Two silencers, together about 1.5 kg, hang from a pair of engine exhaust pipes, each of which makes a long loop before it reaches them. A tie is wanted from the larger silencer straight to each pipe's first bend, so that the loop doesn't carry the weight and shaking. Seen along the silencer's axis, its shell is a 130 mm circle; the bend's outer side is an arc of 70.5 mm radius whose centre lies 162.1 mm away. Pipe and shell are mild steel, 1.5 and 1 mm thick, and run hot. Two go on each aircraft, which makes 200 a year.

Between the two curves only 162.1 − 65 − 70.5 = 26.6 mm is open, so a short flat plate bridges it in the plane of the bend, where it is stiffest against the silencer's weight.

Mild steel S235 welds to both neighbours and expands with them. The plate is 3 mm thick, which gives the weld an edge to sit on without a great mismatch to the thin walls.

Laser cutting makes both ends hollow, with 0.05 mm of clearance to each curve. A bent pipe can stray by 0.5 mm or more, so pipe and silencer are clamped against the plate in the welding jig before they are welded to each other; welded first, they may leave a gap, or no room for the plate. The curves locate the plate in its own plane, and the jig sets it along the silencer's axis.

It is 44 mm wide. That spreads the joint over about 45 mm of the shell's curve, rather than pulling at one spot on a 1 mm wall.

The part in build123d (millimetres):

```python
"""Exhaust gusset."""

import math
from functools import cache
from build123d import *

X, Y, Z, O = Vector(1, 0, 0), Vector(0, 1, 0), Vector(0, 0, 1), Vector(0, 0, 0)
CYLINDER_X = -325
HEADER = 35
HEADER_BEND = 53
HEADER_Z = 388
SILENCER = 130
SILENCER_AT = (-319, 290)
GUSSET, GUSSET_WIDE = 3, 44  # carries the silencers past each header's loop


def rounded(corners, radius=0):
    """A polygon with round corners: (u, v), or (u, v, its own radius)."""
    spots, arcs = [Vector(c[0], c[1]) for c in corners], []
    for k, (p, c) in enumerate(zip(spots, corners)):
        r, a, b = c[2] if len(c) > 2 else radius, (spots[k - 1] - p).normalized(), (spots[(k + 1) % len(spots)] - p).normalized()
        half = math.acos(a.dot(b)) / 2
        arcs.append((p + a * (r / math.tan(half)), p + (a + b).normalized() * (r / math.sin(half) - r), p + b * (r / math.tan(half))) if r else (p, None, p))
    edges = []
    for (a, m, b), (c, _, _) in zip(arcs, arcs[1:] + arcs[:1]):
        edges += ([Edge.make_three_point_arc(a, m, b)] if m is not None else []) + ([Edge.make_line(b, c)] if (c - b).length > 1e-6 else [])
    face = Face(Wire(edges))
    return face if face.normal_at().Z > 0 else -face


def oblong(u0, u1, v0, v1, radius=0):
    return rounded([(u0, v0), (u1, v0), (u1, v1), (u0, v1)], radius)


def pad(sketch, along, start, end, mode=Mode.ADD):
    """Extrudes a sketch along X (drawn as y, z), Y (drawn as x, z) or Z (drawn as x, y)."""
    plane = Plane.YZ if along == X else Plane.XZ if along == Y else Plane.XY
    extrude(Pos(along * start) * (plane * sketch), amount=abs(end - start), dir=along * math.copysign(1, end - start), mode=mode)


def drill(d, spots, way, depth):
    add([Solid.make_cylinder(d / 2, depth, Plane(Vector(p), z_dir=way)) for p in spots], mode=Mode.SUBTRACT)


def gusset_way():
    """From the silencer's axis to the centre of a header's first bend."""
    return Vector(CYLINDER_X - HEADER_BEND - SILENCER_AT[0], 0, HEADER_Z + HEADER_BEND - SILENCER_AT[1])


@cache
def make_exhaust_gusset():
    reach = gusset_way().length
    with BuildPart() as gusset:
        pad(oblong(0, reach, -GUSSET_WIDE / 2, GUSSET_WIDE / 2), Z, 0, GUSSET)
        drill(SILENCER + 0.1, [O], Z, GUSSET)
        drill(2 * HEADER_BEND + HEADER + 0.1, [X * reach], Z, GUSSET)
    return gusset.part


result = make_exhaust_gusset()
```
